The drone's flight electronics sit on one removable board in the tail. From the body's centre, tail toward +y, it carries:
- flight controller, 88 × 44 mm, at (0, 174)
- two radios, 30 × 52 mm, at (±62, 178)
- video transmitter, 56 × 26 mm, at (−8, 216)

Together they weigh about 150 g and are taped down.

Two M3 pillars support it at (±45, 145). Two rubber grommets stand at (±45, 229), each with a 5 mm neck and a 2 mm groove, 8 mm across above and below.

The catch is access. The only opening is a hatch 194 mm wide up to y = 85, which narrows from there to its end at y = 162, so a screwdriver reaches the pillars but not the grommets. Two ears for the hatch's screws leave only 134 mm between them at y = 110. The board must come out that way with everything on it, after the upper battery packs, which stand in its path up to y = 100. It must not short a loose wire. Yearly need: 150.

Only the front two supports can be reached, so the board slides home instead of being screwed at all four. Two 5 mm slots open toward the tail and run onto the grommets' necks. Their mouths are flared, because the fitter cannot see them. Two 3.4 mm holes then take screws at the pillars.

Phenolic laminate does not conduct, and at 2 mm it fits the grommets' groove. It is routed flat from sheet, with no tool to pay for.

The outline follows the load. It is 158 mm wide beside the radios, 2 mm beyond their outer edges, and narrows to 116 mm in front and 114 mm at the tail. Once its wide part is forward of y = 85, that passes the 194 mm hatch with 18 mm to spare on each side, and the narrowing tail clears the ears by 3 mm. Corners are R5, so they do not catch on cables as the board slides in.

The part in build123d (millimetres):

```python
"""Rear deck."""

from build123d import *

SIDES = (-1, 1)
M3_CLEAR = 3.4
DECK_T = 2
RIVET_R = 145
RIVET_X = 45
WINDOW_R = 5
STAY_Y = 229
FORK_W = 5
FORK_L = 7
FORK_LEAD = 1.5
REAR_DECK = [(58, 136), (79, 152), (79, 206), (57, STAY_Y + FORK_L)]  # right half of the outline


def forks(tip, way):
    """Two slots with flared mouths, for the grommets at y = tip; they open toward way."""
    with BuildSketch() as slots:
        for x in (-RIVET_X, RIVET_X):
            SlotArc(Edge.make_line((x, tip), (x, tip + way * FORK_L)), FORK_W)
            with Locations((x, tip + way * FORK_L)):
                RegularPolygon(FORK_W / 2 + FORK_LEAD, 4)
    return slots.sketch


def deck_outline():
    slots = forks(STAY_Y, 1)
    with BuildSketch() as deck:
        Polygon(*REAR_DECK, *[(-x, y) for x, y in REAR_DECK[::-1]], align=None)
        fillet(deck.vertices(), WINDOW_R)
        add(slots, mode=Mode.SUBTRACT)
        with Locations(*[(s * RIVET_X, RIVET_R) for s in SIDES]):
            Circle(M3_CLEAR / 2, mode=Mode.SUBTRACT)
    return deck.sketch


with BuildPart() as deck:
    extrude(deck_outline(), DECK_T)

result = deck.part
```
